- Top of a tilting cradle. It carries the bearing of a turntable. One per machine, 40 a year.
- Datum: turntable axis, x right, y rear.
- Edge plates enclose it at x ±422, y −275 and y 525. Two beam webs run under it at y ±65 to 80, and gussets stand under the bearing's front and rear.
- Slewing ring on top: inner ring 450 to 543 mm, 48 high under its 24 M16 × 70 screws on a circle of 490.
- Gearbox from below at x −233, y 298: spigot 130, four M12 on a circle of 285, its shaft passing upward.
- A brush holder passes down at x 252, y 335, beside a post at y 290 to 302, whose foot reaches 10 mm below the deck's top and is welded to the deck. Its 13 mm lead rises with wear.
- Load: 24 kN, and 8 kN m of tipping, in any tilt up to 120°.

The ring needs a flat, stiff seat and good threads. I cut the plate by plasma from 30 mm S355 and machine the seat, gearbox bore and threads after the cradle is welded, since welding warps it.

The ring's screws reach 70 − 48 = 22 mm into the deck, 1.4 times their diameter. With a 2 mm recess for the ring, 30 mm leaves 6 mm beyond their tips. Tipping pulls the worst screw with 4 × 8,000 / (24 × 0.49) = 2.7 kN, which is little for M16.

The recess is 543.2 mm wide and centres the ring; the screws hold it by friction. A 420 mm hole inside the ring saves weight where nothing bears. A window of 72 × 110 lets the brush holder through and takes the foot of its post, which is welded to the window's front edge at y 290; a slot beside it gives the lead room to rise. Two M10 threads hold the deck down while it is milled.

The part in build123d (millimetres):

```python
"""Deck plate."""

import math
from build123d import *

def polar(radius, angle, centre=(0, 0)):
    return centre[0] + radius * math.cos(math.radians(angle)), centre[1] + radius * math.sin(math.radians(angle))


def circle_of(diameter, count, start=0, centre=(0, 0)):
    return [polar(diameter / 2, start + 360 * k / count, centre) for k in range(count)]


BIG_M = 6
DECK_X = 437
DECK_FRONT = -290
DECK_REAR = 540
DECK_T = 30
DECK_HOLE = 420
SKIRT_T = 15
DECK_IN = DECK_X - SKIRT_T
RING_Z = 108
TURN_PINION_Z = 18
RING_SINK = 2
RING_RACE = 544
RING_SCREWS = circle_of(490, 24, 7.5)
TURN_ANGLE = 128
TURN_AT = polar(BIG_M * (RING_Z + TURN_PINION_Z) / 2, TURN_ANGLE)
TURN_SPIGOT = 130
TURN_BOLTS = circle_of(285, 4, TURN_ANGLE + 45)
BRUSH_X = 252
BRUSH_Y = 335
ARM_W = 64
ARM_PITCH = 30
ARM_X = BRUSH_X + ARM_PITCH / 2
BRUSH_WINDOW = (ARM_W + 8, 110)
LEAD_SLOT = (85, 28)  # beside the window; the rear lead rises in it as its brush wears
HOLD_DOWN_AT = [(185, -245), (385, 450)]  # these threads hold the deck while it is milled
TURN_BOLTS_AT = [(TURN_AT[0] + x, TURN_AT[1] + y) for x, y in TURN_BOLTS]
SEAT_D = RING_RACE - 1 + 0.2  # a pilot for the inner ring, which its 24 screws hold by friction

with BuildPart() as deck:
    with BuildSketch():
        with Locations((0, (DECK_FRONT + DECK_REAR) / 2)):
            Rectangle(2 * DECK_IN, DECK_REAR - DECK_FRONT - 2 * SKIRT_T)
        Circle(DECK_HOLE / 2, mode=Mode.SUBTRACT)
        with Locations((ARM_X, BRUSH_WINDOW[1] / 2 - DECK_FRONT)):
            RectangleRounded(*BRUSH_WINDOW, 3, mode=Mode.SUBTRACT)
        with Locations((BRUSH_X - LEAD_SLOT[0] / 2, BRUSH_Y)):
            SlotOverall(*LEAD_SLOT, mode=Mode.SUBTRACT)
        with Locations(TURN_AT):
            Circle(TURN_SPIGOT / 2, mode=Mode.SUBTRACT)
    extrude(amount=DECK_T)
    with Locations((0, 0, DECK_T)):
        Hole(SEAT_D / 2, RING_SINK)
        with Locations(*RING_SCREWS):
            Hole(8)
        with Locations(*HOLD_DOWN_AT):
            Hole(5)
        with Locations(*TURN_BOLTS_AT):
            Hole(6)

result = deck.part
```
